This is the roof of a small acrobatic quadcopter, with a battery and a recording camera strapped on top: 0.33 kg, pressing with 16 N at full throttle. With x forward from the craft's centre, it rests on six M3 posts at x = 82, 33.8 and −70, y = ±13.6. Upright plates push 5.76 x 2 mm tabs into it at x = 45.2 and 72.2, y = ±14.7, and at x = −75.3 and −60.5, where y is 0 or −8. The battery's front strap, 1.2 mm thick and 24 mm wide, passes under the roof at x = −7.5, over two screws that end 2 mm below it. The flying camera's lens, 15.3 mm across, tilts about x = 71.5 and reaches the roof's underside. Battery leads rise at x = 33.3 through a grommet made for an 11 mm hole in a 2 mm panel. The recording camera's strap needs a way through near x = 44. Build 300 a year, as light as the load allows.

The load is spread over a long span, so I check bending first. Between posts 104 mm apart, 16 N gives 16 x 104 / 8 = 208 N mm. At the widest windows at least 15.8 mm of the 37 mm width remains. In 2 mm sheet that is a modulus of 10.5 mm³ and a stress of 20 N/mm², low for phenolic laminate. Sag is the weak side: a windowless strip on the posts alone would give about 1.4 mm, and only 0.8 mm is free between the front strap and the screws under it. The plate's run past the posts stiffens it and the windows weaken it, so the room below needs a test: under 16 N the strap must stay clear of the screws. The plate is routed.

- **Windows:** three groups of triangles down the middle save weight.
- **Nose:** a notch more than 17 mm wide, open from x = 67.3 forward, lets the lens tilt and see upward.
- **Straps and leads:** two cross slots, 18.6 x 1.8 mm, take the recording camera's strap. The grommet has its 11 mm hole.
- **Tab slots:** 5.8 x 2.1 mm with drilled corners, so square tabs seat.
- **Tail:** offset to one side, to cover both positions of the rear upright.

Two small lugs stand on each long edge.

The model, in FreeCAD:

```python
"""Top plate."""

import math

import FreeCAD as App
import Part
from FreeCAD import Vector

PLATE_T = 2
M3_HOLE = 3.1  # little play on the posts' screws
BODY_Y = 18.5  # half widths of the plate, along its body and at its ends
END_Y = 17
NOSE_X = 86
WAIST_X = 38.5
END_R = 3.5
STANDOFF_Y = 13.6
STANDOFF_XS = (82, 33.8, -70)
LUG_XS = (34.5, 15.5)  # two on each edge of the top plate
LUG_BASE = 8
LUG_H = 5.6
LENS_NOTCH_X = 67.3
LENS_NOTCH_Y = (8.7, 9.6)
CROSS_SLOT_XS = (41, 47.8)  # for the recording camera's strap
CROSS_SLOT = (18.6, 1.8)
LEAD_X = 33.3
LEAD_HOLE = 11
EYE = ((11.7, 2), (21, 7.3), (11.7, 12.6))
NOSE_WINDOW = ((1, 0), (8.7, -4.6), (8.7, 4.6))
WINDOW_SHIFTS = (0, -24, -48)
TAIL_X = -84
TAIL_ROOT_X = -73.6
TAIL_Y = (5, -13)
SLOT = (5.8, 2.1)  # between its flats; the sheet is picked to 0.05
SLOT_RELIEF = (1, 0.2)  # drilled in each corner, so that the square tab bears on the slot's ends: diameter, how far inside
SIDE_Y = 14.7  # middle of a camera plate
SIDE_TAB_XS = (45.2, 72.2)
REAR_TAB_XS = (-75.3, -60.5)
REAR_YS = (0, -8)  # it stands in the middle, or at one side


def sheet(arcs):
    """A piece of the plate's thickness, bounded by arcs (start, middle, end) and the lines between them."""
    edges = []
    last = arcs[-1][2]
    for start, middle, end in arcs:
        edges.append(Part.LineSegment(last, start).toShape())
        if start != end:
            edges.append(Part.Arc(start, middle, end).toShape())
        last = end
    return Part.Face(Part.Wire(edges)).extrude(Vector(0, 0, PLATE_T))


def rounded(corners):
    """A polygon from (x, y, corner radius)."""
    points = [Vector(x, y, 0) for x, y, r in corners]
    arcs = []
    for i, (x, y, r) in enumerate(corners):
        p = points[i]
        if not r:
            arcs.append((p, p, p))
            continue
        back = (points[i - 1] - p).normalize()
        ahead = (points[(i + 1) % len(points)] - p).normalize()
        half = back.getAngle(ahead) / 2
        length = r / math.tan(half)
        middle = p + (back + ahead).normalize() * (r / math.sin(half) - r)
        arcs.append((p + back * length, middle, p + ahead * length))
    return sheet(arcs)


def flipped(corners):
    """The other side of an outline, in running order."""
    return [(x, -y, r) for x, y, r in reversed(corners)]


def triangle(points, side=1, shift=0):
    return rounded([(x + shift, side * y, 0.9) for x, y in points])


def tail_corners():
    """The tail stands to the right of the middle, over both places of the rear plate."""
    left, right = TAIL_Y
    return [(TAIL_ROOT_X, END_Y, END_R), (TAIL_ROOT_X, left + 1, 1.5), (TAIL_X, left, 3),
            (TAIL_X, right, 3), (TAIL_ROOT_X - 0.6, right - 0.6, 1.5), (TAIL_ROOT_X + 1.4, -END_Y, 2.5)]


STANDOFFS = [(x, side * STANDOFF_Y) for x in STANDOFF_XS for side in (-1, 1)]
SIDE_SLOT_Y = SIDE_Y + (SLOT[1] - PLATE_T) / 2  # the camera's screws draw its plates against the slots' inner walls
TAB_SLOTS = [(x, side * SIDE_SLOT_Y) for x in SIDE_TAB_XS for side in (-1, 1)] + [(x, y) for x in REAR_TAB_XS for y in REAR_YS]


def tab_slot(x, y):
    r = SLOT_RELIEF[0] / 2
    inside = SLOT_RELIEF[1]
    reach = inside + math.sqrt(r**2 - inside**2)  # of the relief along the slot's sides
    bulge = r / math.sqrt(2) - inside
    arcs = []
    for i, j in ((1, 1), (-1, 1), (-1, -1), (1, -1)):
        corner = Vector(x + i * SLOT[0] / 2, y + j * SLOT[1] / 2, 0)
        start = corner - Vector(0, j * reach, 0)
        end = corner - Vector(i * reach, 0, 0)
        if i != j:
            start, end = end, start
        arcs.append((start, corner + Vector(i * bulge, j * bulge, 0), end))
    return sheet(arcs)


def cross_slot(x):
    r = CROSS_SLOT[1] / 2
    tip = CROSS_SLOT[0] / 2
    return sheet([(Vector(x + r, tip - r, 0), Vector(x, tip, 0), Vector(x - r, tip - r, 0)),
                  (Vector(x - r, r - tip, 0), Vector(x, -tip, 0), Vector(x + r, r - tip, 0))])


lugs = [corner for x in LUG_XS for corner in ((x + LUG_BASE / 2, BODY_Y, 1), (x, BODY_Y + LUG_H, 1.5), (x - LUG_BASE / 2, BODY_Y, 1))]
left = [(LENS_NOTCH_X, LENS_NOTCH_Y[0], 2.5), (NOSE_X, LENS_NOTCH_Y[1], END_R), (NOSE_X, END_Y, END_R), *lugs, (-WAIST_X, BODY_Y, 0)]
plate = rounded(left + tail_corners() + flipped(left))

openings = [Part.makeCylinder(M3_HOLE / 2, PLATE_T, Vector(x, y, 0)) for x, y in STANDOFFS]
openings += [tab_slot(x, y) for x, y in TAB_SLOTS]
openings += [cross_slot(x) for x in CROSS_SLOT_XS]
openings.append(Part.makeCylinder(LEAD_HOLE / 2, PLATE_T, Vector(LEAD_X, 0, 0)))
for shift in WINDOW_SHIFTS:
    openings += [triangle(EYE, 1, shift), triangle(EYE, -1, shift), triangle(NOSE_WINDOW, 1, shift)]

result = plate.cut(openings)
Part.show(result)
```
